A safety scanner sits in a notch at the front of a truck's 20 mm thick floor plate, and this lid covers it from above so that dirt and tools can't fall on it. The notch is 86 mm wide and 83 mm deep, with 8 mm radii in its two rear corners, and its open front is closed by the upright face of a steel skirt; the scanner's top lies 8 mm below the top of the floor plate, must not be touched, and the lid has to finish level with the plate. A fitter may put a foot on it with 1 kN during service, and 200 are needed a year for dry indoor use.

Only 8 mm is available between the scanner and the plate's top, and the lid needs some of that as air. I use 6 mm S235, laser cut and welded in, which leaves 2 mm over the scanner.

Taken as a beam across the notch, with the foot in the middle, it sees 1000 x 86/4 / (82.4 x 6²/6) = 43 MPa, far below the yield of 235.

The lid is 85.4 mm wide, which leaves 0.3 mm at each side, and the weld bridges the gap. From front to rear it is 82.4 mm deep, which gives 0.3 mm at the skirt and at the rear as well; at 83 mm, just like the notch, a lid cut slightly long wouldn't drop in. Its rear corners have a 9 mm radius against the notch's 8, so they can't jam there. The front edge is straight and is welded to the skirt. The weld is dressed flush on top.

CAD program (build123d, mm):

```python
"""Scanner lid. Welded into the floor plate over the scanner, and dressed flush.

Drawn where it stands in the truck: z runs up from the ground, with the floor plate's top at 190, and the front faces -y."""

import math
from build123d import *

def sin(angle):
    return math.sin(math.radians(angle))


def tan(angle):
    return math.tan(math.radians(angle))


FLOOR_TOP = 190
SKIRT_T = 6
BAND_FRONT = -459
SCANNER_W = 80
SCANNER_REAR = -375
SCANNER_ROOM = 3  # at each side of the scanner, in the notch
SCANNER_GAP_HALF = SCANNER_W / 2 + SCANNER_ROOM
SCANNER_NOTCH_REAR, SCANNER_NOTCH_R, LID_PLAY = SCANNER_REAR + 5, 8, 0.3  # in the floor plate, under a flush lid


def outline(corners, mode=Mode.ADD):
    """A polygon in the current sketch. A corner (x, y, r) is rounded."""
    points, arcs = [Vector(*c[:2]) for c in corners], []
    for k, corner in enumerate(corners):
        here, radius = points[k], corner[2] if len(corner) > 2 else 0
        back, ahead = (points[k - 1] - here).normalized(), (points[(k + 1) % len(points)] - here).normalized()
        half = back.get_angle(ahead) / 2
        run = radius / tan(half)
        arcs.append((here + back * run, here + (back + ahead).normalized() * (radius / sin(half) - radius), here + ahead * run) if radius else (here, None, here))
    joined(arcs, mode)


def joined(arcs, mode):
    """The face inside arcs (start, middle, end) and the lines between them."""
    edges = []
    for (start, middle, end), following in zip(arcs, [*arcs[1:], arcs[0]]):
        if middle is not None:
            edges.append(Edge.make_three_point_arc(start, middle, end))
        if (following[0] - end).length > 1e-6:
            edges.append(Edge.make_line(end, following[0]))
    face = Face(Wire(edges))
    add(face if face.normal_at().Z > 0 else -face, mode=mode)


half, radius = SCANNER_GAP_HALF - LID_PLAY, SCANNER_NOTCH_R + 1
front, rear = BAND_FRONT + SKIRT_T + LID_PLAY, SCANNER_NOTCH_REAR - LID_PLAY  # play at the skirt and at the notch's rear
with BuildPart() as lid:
    with BuildSketch(Plane.XY.offset(FLOOR_TOP)):
        outline([(-half, front), (half, front), (half, rear, radius), (-half, rear, radius)])
    extrude(amount=-SKIRT_T)

result = lid.part
```
